- Guides and seals a push button in the wall of a wrist watch, tight at 3 bar.
- Datum: the face on which the button's retaining clip, 3 mm wide, rests from inside. Heights count outward.
- Case: a 3.0 mm hole, with a 5.2 mm spot face at 2.0.
- Button: stem 1.92 mm; head 3.8 mm, its underside at 5.7 at rest. It must stop after 1.0 mm.
- Seal on the stem: 0.5 mm cord in a 1.2 mm groove, its centre at 1.7 at rest and 0.7 pressed.
- Return spring round the stem: 3.3 mm outside, 3.3 mm long at rest, against the head.
- A finger pushes with up to 9.5 N.
- Sweat and skin outside; visible, in gold.
- 100,000 a year.

One turned piece in 316 steel does the guiding, sealing and stopping, so all its bores share an axis. The shank is 3.03 mm wide, a 0.03 mm press fit. A 5 mm collar lands on the spot face, which sets the depth and takes the finger's push.

The 2.0 mm bore leaves the seal 0.4 mm, a squeeze of 20%. A 30 degree cone opens to 2.3 mm, wider than the ring's 2.2, so the ring enters without being cut. It stays in the straight bore over the whole stroke.

The spring gets a 3.5 mm pocket with its floor at 2.4. Above it a 3.9 mm bore guides the head; its floor at 4.7 stops the head after 1.0 mm, on a ledge 0.20 mm wide, of which the head covers 0.15. The outside has a waist and 18 flutes, 0.15 mm deep, which leave a wall of 0.40 mm. A 1 µm gold coat finishes it.

The model, in FreeCAD:

```python
"""Pusher tube."""

import FreeCAD as App
import Part
from FreeCAD import Vector
from math import radians, tan

CHAMFER = 0.3
EDGE = 0.15
PUSHER_UNDER = 5.7
COLLAR_D, COLLAR_SEAT, COLLAR_TOP, COLLAR_BORE = 5, 2, 5.9, 3.9
WAIST_D, WAIST_AT, WAIST_W = 4.5, 3.8, 0.5
COLLAR_FLUTES = 18
FLUTE_D = 1.5
FLUTE_DEPTH = 0.15
STROKE = 1
TUBE_FIT = 0.03
TUBE_D = 3
TUBE_BORE = 2
TUBE_LEAD_ANGLE = 30  # the seal's lead-in, measured from the axis
SPRING_L = 3.3
SPRING_BORE = 3.5

tube_r = (TUBE_D + TUBE_FIT) / 2
waist_top = WAIST_AT + WAIST_W
spring_floor = PUSHER_UNDER - SPRING_L
head_stop = PUSHER_UNDER - STROKE
lead_in = EDGE / tan(radians(TUBE_LEAD_ANGLE))

# Half section: up the outside, then down the bore
section = [
    (TUBE_BORE / 2, 0),
    (tube_r - CHAMFER, 0),
    (tube_r, CHAMFER),
    (tube_r, COLLAR_SEAT),
    (COLLAR_D / 2, COLLAR_SEAT),
    (COLLAR_D / 2, WAIST_AT),
    (WAIST_D / 2, WAIST_AT),
    (WAIST_D / 2, waist_top),
    (COLLAR_D / 2, waist_top),
    (COLLAR_D / 2, COLLAR_TOP - CHAMFER),
    (COLLAR_D / 2 - CHAMFER, COLLAR_TOP),
    (COLLAR_BORE / 2, COLLAR_TOP),
    (COLLAR_BORE / 2, head_stop),  # its floor stops the head
    (SPRING_BORE / 2, head_stop),
    (SPRING_BORE / 2, spring_floor),
    (TUBE_BORE / 2 + EDGE, spring_floor),
    (TUBE_BORE / 2, spring_floor - lead_in),
]
points = [Vector(0, r, z) for r, z in section]
profile = Part.Face(Part.makePolygon(points + points[:1]))
tube = profile.revolve(Vector(0, 0, 0), Vector(0, 0, 1), 360)

# Flutes around the upper collar
flute = Part.makeCylinder(
    FLUTE_D / 2,
    COLLAR_TOP - waist_top,
    Vector(0, (COLLAR_D + FLUTE_D) / 2 - FLUTE_DEPTH, waist_top),
)
for i in range(COLLAR_FLUTES):
    tube = tube.cut(flute.rotated(Vector(0, 0, 0), Vector(0, 0, 1), i * 360 / COLLAR_FLUTES))

result = tube
Part.show(result)
```
